Driving pulley of a 1:1 toothed belt stage in an electric cylinder. It sits on the customer's servo; distances are from the servo's mounting face.
- Shaft: 14 mm, 30 mm long, with a 5 mm key. Torque 3.7 N m, 3,840 rpm.
- Belt: HTD, 5 mm pitch, 15 mm wide, centred at 26.5 mm, on 20 teeth. The other pulley does not guide it, so this one must.
- Two guide rings, 25 mm bore and 1.5 mm thick, go on beside the teeth.
- The pulley is locked on the shaft through a small hole in the housing, at 13.5 mm.
- Room: from 4 to 39 mm.
- 400 a year; no gear-cutting machine in the shop.

Without a machine to cut teeth, I start from 20-5M pulley bar in 6061-T6. It brings the tooth form, and the rest is turning, a keyway and one cross hole.

The teeth are 17 mm long, 1 mm more than the belt on each side. Beyond them both ends are turned to 25.06 mm for the guide rings, a 0.06 mm press fit. That is below the tooth roots at 26.4 mm, so the seats are full circles.

A 24.5 mm hub reaches forward to 8 mm from the servo. It brings the M4 set screw out from under the belt to 13.5 mm, in line with the hole in the housing, and opposite the keyway so that it presses the shaft itself. The shaft fills the front 22 mm of the 14 H8 bore. The key takes the torque: 3.7 N m at 7 mm radius is 529 N, or about 18 MPa on the 2 mm of flank that stands out of the shaft, if 15 mm of key engages.

The model, in build123d:

```python
"""Motor pulley. z = 0 is the hub's front face, 8 mm from the servo's mounting face, and +z points toward the servo."""

import math
from build123d import *

EDGE = 0.5  # edge break and lead-in
SMALL_EDGE = 0.3
M4 = 4
REAR_BEARING_Z = -1
LOCKNUT_T = 8
DRIVE_SHOULDER = REAR_BEARING_Z - LOCKNUT_T - 1
BELT_PITCH = 5
BELT_W = 15
TEETH = 20
PULLEY_D = round(TEETH * BELT_PITCH / math.pi - 1.14, 2)
GROOVE_R, GROOVE_DEPTH, GROOVE_FLANK, TOOTH_R = 1.56, 2.16, 7, 0.48  # the HTD 5M groove: round bottom, flared flanks, round tips
TOOTHED_L = BELT_W + 2
TOOTHED_Z = DRIVE_SHOULDER - TOOTHED_L
RIM_T = 1.5
RIM_SEAT = 25
RIM_GRIP = 0.06
HUB_D = 24.5
MOTOR_HUB_Z = 0
MOTOR_SET_Z = -5.5
MOTOR_SHAFT_D = 14
MOTOR_KEY_W = 5
MOTOR_KEYWAY_TO = 9.3
MOTOR_SET_ANGLE = 180
UP = (Align.CENTER, Align.CENTER, Align.MIN)


def section(points):
    """A half section from (diameter, z) corners, to be revolved about z."""
    with BuildSketch(Plane.XZ) as sketch:
        with BuildLine():
            Polyline(*[(d / 2, z) for d, z in points], close=True)
        make_face()
    return sketch.sketch


def radial(angle, radius, z):
    """A plane that faces outward at that angle about the axis; its x runs along the axis."""
    way = Vector(math.cos(math.radians(angle)), math.sin(math.radians(angle)))
    return Plane(way * radius + Vector(0, 0, z), x_dir=(0, 0, 1), z_dir=way)


GROOVE_AT = PULLEY_D / 2 - GROOVE_DEPTH + GROOVE_R
OVER_TEETH = PULLEY_D + 2 * EDGE
RIM_SHAFT, TOOTHED_TO = RIM_SEAT + RIM_GRIP, TOOTHED_Z + TOOTHED_L
MOTOR_PULLEY = ([(RIM_SHAFT - 2 * SMALL_EDGE, TOOTHED_Z - RIM_T), (RIM_SHAFT, TOOTHED_Z - RIM_T + SMALL_EDGE), (RIM_SHAFT, TOOTHED_Z), (OVER_TEETH, TOOTHED_Z)],
                [(OVER_TEETH, TOOTHED_TO), (RIM_SHAFT, TOOTHED_TO), (RIM_SHAFT, TOOTHED_TO + RIM_T), (HUB_D, TOOTHED_TO + RIM_T + EDGE),
                 (HUB_D, MOTOR_HUB_Z - SMALL_EDGE), (HUB_D - 2 * SMALL_EDGE, MOTOR_HUB_Z)])


def pulley_bar():
    """The section of 20-5M pulley bar."""
    with BuildSketch() as groove:
        with BuildLine():
            bottom = CenterArc((GROOVE_AT, 0), GROOVE_R, 90 + GROOVE_FLANK, 180 - 2 * GROOVE_FLANK)
            flanks = [PolarLine(bottom @ end, GROOVE_DEPTH, way * GROOVE_FLANK) for end, way in ((0, 1), (1, -1))]
            Line(flanks[0] @ 1, flanks[1] @ 1)
        make_face()
    with BuildSketch() as sketch:
        Circle(PULLEY_D / 2)
        with PolarLocations(0, TEETH):
            add(groove.sketch, mode=Mode.SUBTRACT)
        fillet([v for v in sketch.vertices() if abs(math.hypot(v.X, v.Y) - PULLEY_D / 2) < 0.01], TOOTH_R)
    return sketch.sketch


outline = MOTOR_PULLEY
bore = MOTOR_SHAFT_D
key_w = MOTOR_KEY_W
keyway_to = MOTOR_KEYWAY_TO
set_angle = MOTOR_SET_ANGLE
set_z = MOTOR_SET_Z

behind, ahead = outline
rear, front = behind[0][1], ahead[-1][1]
with BuildPart() as part:
    extrude(Plane.XY.offset(rear) * pulley_bar(), front - rear)
    revolve(section([(bore, rear + SMALL_EDGE), (bore + 2 * SMALL_EDGE, rear), *behind, *ahead, (bore + 2 * SMALL_EDGE, front), (bore, front - SMALL_EDGE)]),
            Axis.Z, mode=Mode.INTERSECT)
    with Locations((keyway_to / 2, 0, rear)):
        Box(keyway_to, key_w, front - rear, align=UP, mode=Mode.SUBTRACT)
    with Locations(radial(set_angle, 0, set_z)):
        Cylinder(M4 / 2, HUB_D, align=UP, mode=Mode.SUBTRACT)

result = part.part
```
